The closed end of a 70 mm air cylinder seats on a tube 75 mm outside; from that seat, 6.8 mm into the bore, it carries a bumper ring round a 61 mm nose with a 1.5 mm bead in a 60 mm groove, and it seals the bore with a 65 × 2.5 mm O-ring. At the end of its stroke a stud head, 42 mm across with a 27 mm hexagon behind it, reaches 8.4 mm past the seat into the cap; four 7.94 mm bolts pass on a 65 mm square, their washers 19.7 mm behind the seat, and a 1/4 NPT fitting enters from above, 20 mm to one side of the axis. It holds 5.5 bar, 8 kN from the bumper and 10.3 kN per bolt, a fixture plate lies 40 mm below the axis, and 1,000 a year are wanted.

The stud head needs a hollow where a plain cap would be solid. A pocket 54 mm across and 26 mm deep from the nose's end gives it 6 mm all round, and 7.6 mm remains behind the hexagon. The floor left is 3.7 mm thick and sees about 22 MPa at 5.5 bar, taken as a plate clamped at its rim.

The cap is milled from 6061-T6 plate, with spigot, seat and pocket turned in one chucking so that they share an axis, and then anodised. The outline is 79 mm square, 0.5 mm clear of the fixture plate.

The port has 13.5 mm of straight NPSF thread, which starts in a boss 10 mm high, and an 8 mm drilling leads down from it into the pocket. The spigot is 69.92 mm across, with a 66 mm groove root for 20% O-ring squeeze. The rear face has a raised round pad, 32 mm across and 1 mm high.

The model, in build123d:

```python
"""Rear cap."""

from collections import namedtuple
from math import radians, tan
from build123d import *

EDGE = 0.5  # chamfer on machined edges and hole mouths
DRILL_POINT = 118
Tapped = namedtuple("Tapped", "d pitch drill depth drilled")
PORT_TAP = Tapped(13.35, 1.411, 11.5, 13.5, 16)
BORE = 70
CAP, CAP_T = 79, 19.7
CAP_R, CAP_EDGE = 2, 1  # the outline's corners, and its chamfer on the tube's side
BOSS_H, BOSS_TOP, PORT_X = 10, 20, -20
BOSS_ROOT_R = 6.5  # the cutter's radius at the foot of the port boss
PORT_TOP = CAP / 2 + BOSS_H
AIRWAY_D = 8
REAR_AIRWAY = 38
SPIGOT_D, SPIGOT_L, NOSE_D, NOSE_L = 69.92, 6.8, 61, 10  # the nose carries the bumper
REAR_POCKET_D, REAR_POCKET_DEPTH = 54, 26
PAD_D, PAD_H = 32, 1  # on the rear face
TIE_SQUARE, TIE_HOLE = 65, 8.4
BEAD_D, BEAD_W = 60, 1.5  # the bead in its bore sits in a groove round the nose
Gland = namedtuple("Gland", "bore cord root width")
TUBE_GLAND = Gland(65, 2.5, 66, 3.2)
TUBE_GLAND_AT = CAP_T + 3.3
DOWN = (Align.CENTER, Align.CENTER, Align.MAX)


def corners(side):
    """The four corners of a square about the origin."""
    return [(a * side / 2, b * side / 2) for a, b in ((-1, -1), (1, -1), (1, 1), (-1, 1))]


def point_length(d):
    return d / 2 / tan(radians(DRILL_POINT / 2))


def drilled_hole(d, depth):
    """A blind hole with the drill's point, at each of the current locations."""
    Cylinder(d / 2, depth, align=DOWN, mode=Mode.SUBTRACT)
    with Locations((0, 0, -depth)):
        Cone(0, d / 2, point_length(d), align=DOWN, mode=Mode.SUBTRACT)


def countersink(d):
    """A 90 degree cone, d across at the face, at each of the current locations."""
    Cone(0, d / 2, d / 2, align=DOWN, mode=Mode.SUBTRACT)


def tapped_hole(tap, mouth=None):
    drilled_hole(tap.drill, tap.drilled)
    Cylinder(tap.d / 2, tap.depth, align=DOWN, mode=Mode.SUBTRACT)
    countersink(mouth or tap.d + 2 * EDGE)


def half_section(points):
    """The outline of a turned piece from corners (diameter, z) or (diameter, z, fillet), to revolve about z."""
    with BuildSketch(Plane.XZ) as outline:
        Polygon(*[(d / 2, z) for d, z, *_ in points], align=None)
        for d, z, radius in [point for point in points if len(point) > 2]:
            fillet(outline.vertices().sort_by_distance((d / 2, z))[0], radius)
    return outline.sketch


def groove(root, width, at):
    """Cuts an outside groove about z, centred on z = at."""
    low, high = at - width / 2, at + width / 2
    revolve(half_section([(root, low), (BORE, low), (BORE, high), (root, high)]), Axis.Z, mode=Mode.SUBTRACT)


CAP_OUTLINE = [*corners(CAP)[:3], (PORT_X + BOSS_TOP / 2 + BOSS_H, CAP / 2), (PORT_X + BOSS_TOP / 2, PORT_TOP),
               (PORT_X - BOSS_TOP / 2, PORT_TOP), corners(CAP)[3]]


def cap_outline():
    with BuildSketch() as outline:
        Polygon(*CAP_OUTLINE, align=None)
        fillet(outline.vertices().sort_by_distance(CAP_OUTLINE[3])[1:], CAP_R)
        fillet(outline.vertices().sort_by_distance(CAP_OUTLINE[3])[0], BOSS_ROOT_R)
    return outline.sketch


def cap_blank(airway):
    """The cap before its pocket and pad. The outer face is at z = 0 and the tube's seat at z = CAP_T; the spigot points to +z and the port to +y."""
    spigot_end, nose_end = CAP_T + SPIGOT_L, CAP_T + NOSE_L
    with BuildPart() as cap:
        extrude(cap_outline(), amount=CAP_T)
        chamfer(cap.edges().group_by(Axis.Z)[0], EDGE)
        chamfer(cap.edges().group_by(Axis.Z)[-1], CAP_EDGE)
        revolve(half_section([(0, CAP_T), (SPIGOT_D, CAP_T), (SPIGOT_D, spigot_end - EDGE), (SPIGOT_D - 2 * EDGE, spigot_end),
                              (NOSE_D, spigot_end), (NOSE_D, nose_end - EDGE), (NOSE_D - 2 * EDGE, nose_end), (0, nose_end)]), Axis.Z)
        groove(TUBE_GLAND.root, TUBE_GLAND.width, TUBE_GLAND_AT)
        groove(BEAD_D, BEAD_W, spigot_end + BEAD_W / 2)
        with Locations(*corners(TIE_SQUARE)):
            Hole(TIE_HOLE / 2)
            with Locations(Rot(180, 0, 0), Pos(0, 0, CAP_T)):
                countersink(TIE_HOLE + 2 * EDGE)
        with Locations(Location((PORT_X, PORT_TOP, CAP_T / 2), (-90, 0, 0))):
            tapped_hole(PORT_TAP)
            drilled_hole(AIRWAY_D, airway)
    return cap.part


with BuildPart() as cap:
    add(cap_blank(REAR_AIRWAY))
    with Locations((0, 0, CAP_T + NOSE_L)):
        Hole(REAR_POCKET_D / 2, REAR_POCKET_DEPTH)
        Cone(REAR_POCKET_D / 2, REAR_POCKET_D / 2 + EDGE, EDGE, align=DOWN, mode=Mode.SUBTRACT)
    Cylinder(PAD_D / 2, PAD_H, align=DOWN)

result = cap.part
```
